- Closes the assembly opening in the underside of a battery tower's steel base. The connector socket and its earth lead are fitted through this opening.
- Datum: the opening's centre. The opening is 64 x 136 mm with 5 mm corners, in a flat floor 2.5 mm thick.
- M5 threads are ready in the floor on the long axis, 76 mm to each side of the centre.
- The free flat of the underside ends 38.5 mm from the long axis on one side and 51 mm on the other, where a rim 1.5 mm thick laps under it.
- Two levelling feet, 44 mm across, stand 28 mm to the wider side and 118 mm along, one at each end.
- Live parts above have their own sealed insulation, and the base is not a watertight room. The cover must still need a tool to open, and must be earthed through its fixing.
- Nothing rests on it. It hangs at least 28 mm over a garage or cellar floor, which may be damp.
- 50,000 a year.

This is a lid that carries only itself, so a flat blank does. I stamp it in one stroke from 1 mm galvanised steel, without folds, and powder coat it against damp.

- **Outline:** 69 x 164 mm with 4 mm corners. It laps the opening by 2.5 mm along the sides and by 14 mm at the ends, where the screws sit. It stays on the flat of the floor and 14 mm short of the feet's rims.
- **Two screws:** 5.5 mm holes for M5, 152 mm apart. Between them the sheet weighs 0.0053 N/mm and has 69 x 1³/12 = 5.75 mm⁴, so it sags about 0.03 mm. More screws or a stiffening rim would gain nothing.
- **Earth:** the screw seats are masked from the powder, so the screws touch zinc and connect the cover to the base.
- **No gasket:** the base isn't a sealed room, and the live parts have their own cover.

CAD program (build123d, mm):

```python
"""Hatch cover."""

from build123d import *

CLEAR = {3: 3.4, 4: 4.5, 5: 5.5, 6: 6.6, 8: 9, 10: 11}  # clearance holes
HATCH_SCREW_Y = 76
HATCH_COVER, HATCH_COVER_T = (69, 164, 4), 1
ORIGIN = [(0, 0)]


def across(y, x=0):
    return [(x, -y), (x, y)]


def disc(d):
    with BuildSketch() as sketch:
        Circle(d / 2)
    return sketch.sketch


def oblong(w, h, r=0, grow=0):
    with BuildSketch() as sketch:
        if r:
            RectangleRounded(w + 2 * grow, h + 2 * grow, r + grow)
        else:
            Rectangle(w + 2 * grow, h + 2 * grow)
    return sketch.sketch


def pad(sketch, z0, z1, at=ORIGIN, draft=0, on=Plane.XY, mode=Mode.ADD):
    """Extrudes the sketch from z0 to z1 over a plane, at each place; with draft it narrows toward z1."""
    solid = extrude(sketch, abs(z1 - z0), dir=(0, 0, 1), taper=draft, mode=Mode.PRIVATE)
    if z1 < z0:
        solid = mirror(solid, Plane.XY, mode=Mode.PRIVATE)
    with Locations(*[on.location * Pos(x, y, z0) for x, y in at]):
        add(solid, mode=mode)


def pocket(sketch, z0, z1, at=ORIGIN, draft=0, on=Plane.XY):
    pad(sketch, z0, z1, at, draft, on, Mode.SUBTRACT)


def flat(sketch, t, *cuts):
    """A piece cut from sheet; each cut is a sketch and its places."""
    with BuildPart() as piece:
        pad(sketch, 0, t)
        for cut, at in cuts:
            pocket(cut, 0, t, at)
    return piece.part


result = flat(oblong(*HATCH_COVER), HATCH_COVER_T, (disc(CLEAR[5]), across(HATCH_SCREW_Y)))
```
